- One of two equal side members that form the back column of a worn arm-support frame. They carry the arms' load down to the hips.
- Datum: the centre of the column's curve, with angles up from level.
- Blocks 25 mm wide lie between the two members. The head block is at 21° and the foot block at −14°. Each has M5 threads at radii 568 and 581 mm, 17.5 mm to either side of its middle.
- A tie at −1.9° has two M5 threads at the same radii.
- Leads up to 2 mm thick cross the left member near radius 575 mm: from the battery socket at −9.5°, the level button at −7.35° and the stop button at −5.2°.
- Room: radius 560.2 to 590 mm. Outside the blocks, the shell's bosses leave 5.5 mm.
- Peak load on each member: 61 N m in the plane of the curve, greatest near 0°; or 3.3 kN along it, when one arm works out to the side.
- Indoor use, with sweat. Every gram is worn.
- 400 a year.

The load bends the member in one plane, so a flat plate on edge is enough. It is laser-cut from 5 mm 7075-T6, which needs no bending and fits the 5.5 mm beside the bosses.

The plate runs from radius 561 to 589 mm, 28 mm deep, nearly all of the room. At the tie's two 5.5 mm holes the second moment is about 6,660 mm⁴. There 61 N m gives about 130 MPa, against a yield of 503 MPa.

Eight 16 mm holes on the middle line save about 23 g. On the left, the lowest three also let the leads through. Sharp cut edges would chafe the insulation, so the edges of these three are rounded by 0.5 mm on both faces. All eight holes take little bending strength on that line, and 3.3 kN over the remaining 60 mm² is 55 MPa. Between −4.4° and 2.6°, where the bending peaks, there are none, only the tie's screw holes.

The ends reach 2.4° past the block centres, which leaves metal beyond the last screws. Corners are rounded to 3 mm. The plate has no hand, so one cut shape serves both sides.

Bare 7075 pits in sweat, so the plate is anodised, about 10 µm thick, once its edges are rounded. That makes it about 0.01 mm thicker, which the room beside the bosses allows.

The part in CadQuery (millimetres):

```python
"""Spine rib. It is anodised once the edges of its lead holes are rounded."""

import math
import cadquery as cq

HEAD_ANGLE, FOOT_ANGLE = 21, -14  # the spine's two blocks, about the centre
SPINE_R, SPINE_T, SPINE_ENDS = (561, 589), 5, (-16.4, 23.4)
SPINE_HOLE_D, SPINE_HOLE_ANGLES = 16, [-9.5 + 2.15 * k for k in (0, 1, 2, 6, 7, 8, 9, 10)]  # the ribs stay solid where they bend most
LEAD_EDGE = 0.5  # rounds the holes below level, through which the leads pass
TIE_ANGLE = -1.9
BLOCK_SIDE_SCREWS, BLOCK_SIDE_R = (-17.5, 17.5), (568, 581)
CLEAR = {2: 2.4, 2.5: 2.9, 3: 3.4, 4: 4.5, 5: 5.5}


def polar(r, angle):
    return r * math.cos(math.radians(angle)), r * math.sin(math.radians(angle))


def rib_screws(angle):
    """In the rib's plane, whose origin is the centre of the column's curve."""
    return [
        polar(math.hypot(r, t), angle + math.degrees(math.atan2(t, r)))
        for t in BLOCK_SIDE_SCREWS
        for r in BLOCK_SIDE_R
    ]


RIB_SCREWS = rib_screws(HEAD_ANGLE) + rib_screws(FOOT_ANGLE) + [polar(r, TIE_ANGLE) for r in BLOCK_SIDE_R]

inner, outer = SPINE_R
start, end = SPINE_ENDS
middle = (start + end) / 2

rib = (
    cq.Workplane("XY")
    .moveTo(*polar(inner, start))
    .threePointArc(polar(inner, middle), polar(inner, end))
    .lineTo(*polar(outer, end))
    .threePointArc(polar(outer, middle), polar(outer, start))
    .close()
    .extrude(SPINE_T)
    .edges("|Z")
    .fillet(3)
    .faces(">Z")
    .workplane(origin=(0, 0, 0))
    .pushPoints([polar(sum(SPINE_R) / 2, angle) for angle in SPINE_HOLE_ANGLES])
    .hole(SPINE_HOLE_D)
    .faces(">Z")
    .workplane(origin=(0, 0, 0))
    .pushPoints(RIB_SCREWS)
    .hole(CLEAR[5])
)
rib = (
    rib.edges("%CIRCLE")
    .filter(lambda e: abs(e.radius() - SPINE_HOLE_D / 2) < 0.01 and e.Center().y < 0)
    .fillet(LEAD_EDGE)
)

result = rib
```
